- Keeps a motor's thin enamelled winding wire off the sharp steel edges of one rotor slot.
- Datum: the rotor axis. The slot's floor is 2.3 mm out. It lies between two teeth 2 mm wide and 120° apart, under pole shoes whose inner side is at a radius of 5.4 mm. The mouth is 1.6 mm wide. Each tooth flares into its shoe with a radius of 1.3 mm.
- The core is 16 mm long, give or take 0.25 mm, with a plastic insulator 0.8 mm thick on each end.
- Wire: 0.11 mm, wound in after the liner is in place, and it holds the liner from then on. It needs as much of the slot as possible.
- 12 V; up to 9,200 rpm.
- Three slots in a rotor: 60,000 a year.

At 12 V the danger isn't voltage but a steel edge cutting the enamel, so a tough thin film is enough. I take 0.125 mm polyester. A moulded liner would need several times that wall and take the room from the copper.

The blank is a plain rectangle, about 12.3 by 17.4 mm, cut with a steel-rule die. Both sides are then bowed hot over a form, to an inner radius of 1.1 mm. Fitted, the film lies on the slot's floor, curves up against each tooth and runs under the shoes to the edges of the mouth. The opening stays clear for the winding needle.

The length is the core's 16 mm plus 0.7 mm at each end. The film so laps over both insulators and covers the seam between steel and plastic, but ends 0.1 mm short of their outer faces on a core of 16 mm. On the longest core, 16.25 mm, it still laps 0.575 mm at each end. On the shortest, 15.75 mm, it stands 0.025 mm proud, a fifth of the film's thickness, which does the wire no harm.

The model, in build123d:

```python
"""Slot liner."""

from math import asin, cos, degrees, radians, sin
from build123d import *

POLES, ROTOR_D, ROTOR_HUB_D, TOOTH_W, SHOE_T, SLOT_W = 3, 12.6, 4.6, 2, 0.9, 1.6
LAMINATIONS = 32
LAMINATION_T = 0.5
STACK_L = LAMINATIONS * LAMINATION_T  # the rotor core's height: its stamping die counts the steel sheets to this, within 0.25
LINER_T, LINER_R, LINER_L = 0.125, 1.1, STACK_L + 1.4  # polyester film lines each slot, and laps over both insulators


def polar(r, angle):
    return r * cos(radians(angle)), r * sin(radians(angle))


def liner_corners():
    """A liner's steel side, in the slot on +X: it lies on the slot's floor, bows round against each tooth, and runs under the shoe to the slot's mouth."""
    floor, shoe = ROTOR_HUB_D / 2, ROTOR_D / 2 - SHOE_T
    (x, y), mouth = polar(shoe, 180 / POLES - degrees(asin(TOOTH_W / 2 / shoe))), polar(shoe, degrees(asin(SLOT_W / 2 / shoe)))
    bow = y + (x - floor) * (y - mouth[1]) / (mouth[0] - x)
    return [(mouth[0], -mouth[1]), (floor, -bow), (floor, bow), mouth]


with BuildPart() as liner:
    with BuildSketch():
        with BuildLine():
            FilletPolyline(*liner_corners(), radius=LINER_R + LINER_T)
            offset(amount=LINER_T, side=Side.RIGHT)
        make_face()
    extrude(amount=LINER_L / 2, both=True)

result = liner.part
```
